- Holds the inner end of a torsion-bar spring against turning, and lets a screw set the vehicle's ride height.
- Datum: the bar's axis and the face of a 4 mm steel plate that the bar passes through.
- The bar's spline has 33 teeth of module 0.5, pressure angle 25°, outside diameter 17.5 mm, root diameter 15.25 mm. It ends 12 mm from the plate, where a clip sits on the bar.
- An M8 screw comes down square to the bar, 50 mm from its axis and 6 mm from the plate. Its tip stands 8 mm above the axis and can go 14 mm further down.
- The block that holds the screw begins 30 mm above the axis.
- Torque: 54 N m standing, 162 N m at full bump, always against the screw.
- Splashed with dirty water. 480 a year.

At full bump the screw pushes with 162 / 0.05 = 3.2 kN. A flat lever carries that, so I laser-cut it from 12 mm S355 and make it 11.9 mm thick, which all but fills the spline's free length between plate and clip. Rolled plate of 12 mm can come half a millimetre over, and then the clip would miss its groove, so a blank above 11.9 mm is faced down to that before it is broached.

Round the bar it is a 32 mm disc, leaving over 7 mm of steel outside the teeth. The arm tapers towards the screw, as the bending does. Where it leaves the disc it is about 19 mm deep and sees some 150 MPa against 355.

The top edge is straight and 8 mm above the axis, so the screw meets a flat, and the arm runs 8 mm past the screw's line to keep the tip on it as the lever swings.

A laser can't cut teeth of module 0.5 true enough. The bore is therefore cut small, reamed to 15.5 mm and broached. That leaves the lever's teeth 0.12 mm a side over the root of the bar's. If they reached in to 15.25 mm, the very root, there would be no clearance and the zinc alone would make them bind. Tumbling takes off the burrs before zinc plating.

The part in CadQuery (millimetres):

```python
"""Anchor lever."""

import math
import cadquery as cq

SPLINE_MODULE = 0.5
SPLINE_TEETH = 33
SPLINE_ANGLE = 25
SPLINE_BORE = 15.5  # across the lever's teeth, clear of the bar's root
LEVER_L = 50
LEVER_T = 11.9  # 12 mm plate, faced where it is thicker, so that the clip finds its groove


def polar(length, degrees):
    return (length * math.cos(math.radians(degrees)), length * math.sin(math.radians(degrees)))


def flank(module, teeth, thinner, pressure):
    """Three points (radius, degrees from the tooth's middle) of an involute flank, from the root up."""
    pitch, alpha = module * teeth / 2, math.radians(pressure)
    base = pitch * math.cos(alpha)
    involute = lambda r: math.tan(math.acos(base / r)) - math.acos(base / r)
    low, tip = max(base, pitch - 1.25 * module), pitch + module
    return [(r, math.degrees((math.pi * module / 2 - thinner) / (2 * pitch) + involute(pitch) - involute(r))) for r in (low, (low + tip) / 2, tip)]


SPLINE_FLANK = [(r + more, a) for (r, a), more in zip(flank(SPLINE_MODULE, SPLINE_TEETH, -0.04, SPLINE_ANGLE), (0, 0, 0.08))]
SPLINE_HOLE = [polar(r, 360 * k / SPLINE_TEETH + hand * a) for k in range(SPLINE_TEETH) for hand in (-1, 1) for r, a in SPLINE_FLANK[::-hand]]
LEVER_PAD = 8  # the face that the ride-height screw bears on, above the bar's axis

lever = (
    cq.Workplane("XY")
    .polyline([(0, -14), (LEVER_L + 8, -4), (LEVER_L + 8, LEVER_PAD), (0, LEVER_PAD)])
    .close()
    .extrude(LEVER_T)
    .edges("|Z and >X")
    .fillet(3)
    .union(cq.Workplane("XY").circle(16).extrude(LEVER_T))
    .cut(cq.Workplane("XY").circle(SPLINE_BORE / 2).extrude(LEVER_T))
    .cut(cq.Workplane("XY").polyline(SPLINE_HOLE).close().extrude(LEVER_T))
)

result = lever
```
